The front of a solvent cabinet, 2 mm stainless sheet, has an opening 550 mm wide and 576 mm high that needs a surround to seat, seal and locate a lift-off panel; 60 are needed a year. From the opening's middle and the cabinet's front face, the panel's edges end 18 mm back and press on a 6 mm foam seal, 14 mm wide, that should close to 4 mm; two 5 mm pins under the panel stand 180 mm to each side, 11 mm back, and two latches 215 mm to each side and 257 mm up turn 32 mm cams upward, 24 mm back. The surround also holds an M12 sensor 245 mm left and 201 mm up, and offers an edge 215 mm up and 230 mm left for the panel's stay hook, which pulls about 6 N when the panel is tipped out.

Seal seat, latch catch, pin holes and sensor mount can all come from one sheet. I fold a pan from 2 mm 304, laser cut first, and weld its rim behind the front; only that seam, the corners and pin holes then need sealing.

The pan is 554 × 580 mm outside, so its inner walls line up with the opening. Its 22 mm depth puts the seal's seat 22 mm behind the front face, which closes the foam from 6 to 4 mm. The floor is cut out to 518 × 544 mm. The lip that remains is 16 mm wide: it carries the 14 mm foam in front, and the cams reach across it behind.

The sensor's axis lies 14 mm inside the cut-out, so the lip grows a tab there, 48 × 28 mm, with a 12.4 mm hole. The tab's top edge is also the catch for the stay hook. Two 5.2 mm holes in the lower wall take the pins.

The model, in OpenSCAD:

```openscad
// Panel jamb. Its origin is the opening's middle, on the pan's back, 24 mm behind the cabinet's front face; x runs right, y up and z forward.
// PANEL_AT, PIN_X and INTERLOCK_AT are measured from the cabinet's left side and the floor, PIN_Y from its front face.

$fn = 96;

SHEET = 2;
WELD_GAP = 0.15;
PANEL_AT = [532, 489];
PANEL_W = 550;
PANEL_H = 576;
JAMB_DEPTH = 24;
JAMB_LIP = 16;
PIN_X = [for (dx = [-180, 180]) PANEL_AT[0] + dx];
PIN_Y = 11;
INTERLOCK_AT = [287, 690];
TAB_W = 48;
TAB_H = 28;
eps = 0.01;

// An upright rectangle with its two lower corners rounded.
module trough(w, h, r) {
    hull() {
        for (side = [-1, 1])
            translate([side * (w / 2 - r), r]) circle(r);
        translate([-w / 2, r]) square([w, h - r]);
    }
}

// The section of a sheet with two edges folded up, bent with an inside radius of t.
module folded(w, h, t) {
    difference() {
        trough(w, h, 2 * t);
        translate([0, t]) trough(w - 2 * t, h, t);
    }
}

module pad(w, h, z0, z1, r = 0) {
    translate([0, 0, z0])
        linear_extrude(z1 - z0)
            offset(r = r) square([w - 2 * r, h - 2 * r], center = true);
}

// A sheet with four edges folded up; the corners are left open for the weld.
module tray(w, d, h, t) {
    rotate([90, 0, 0])
        linear_extrude(d - 4 * t, center = true) folded(w, h, t);
    rotate([90, 0, 90])
        linear_extrude(w - 4 * t, center = true) folded(d, h, t);
    for (side = [-1, 1]) {
        translate([side * (w - t) / 2, 0, 0])
            pad(t, d - 2 * (t + WELD_GAP), 2 * t, h);
        translate([0, side * (d - t) / 2, 0])
            pad(w - 2 * (t + WELD_GAP), t, 2 * t, h);
    }
}

// A pan behind an opening; its rim is welded to the front, its open floor carries the gasket.
module jamb(w, h) {
    difference() {
        tray(w + 2 * SHEET, h + 2 * SHEET, JAMB_DEPTH - SHEET, SHEET);
        pad(w - 2 * JAMB_LIP, h - 2 * JAMB_LIP, -eps, SHEET + eps, 4);
    }
}

sensor = INTERLOCK_AT - PANEL_AT;

difference() {
    union() {
        jamb(PANEL_W, PANEL_H);
        // tab for the interlock sensor and the panel's stay
        translate(sensor) pad(TAB_W, TAB_H, 0, SHEET, 4);
    }
    translate([sensor[0], sensor[1], -eps])
        cylinder(d = 12.4, h = SHEET + 2 * eps);
    for (x = PIN_X)
        translate([x - PANEL_AT[0], -PANEL_H / 2 + eps, JAMB_DEPTH - PIN_Y])
            rotate([90, 0, 0]) cylinder(d = 5.2, h = SHEET + 2 * eps);
}
```
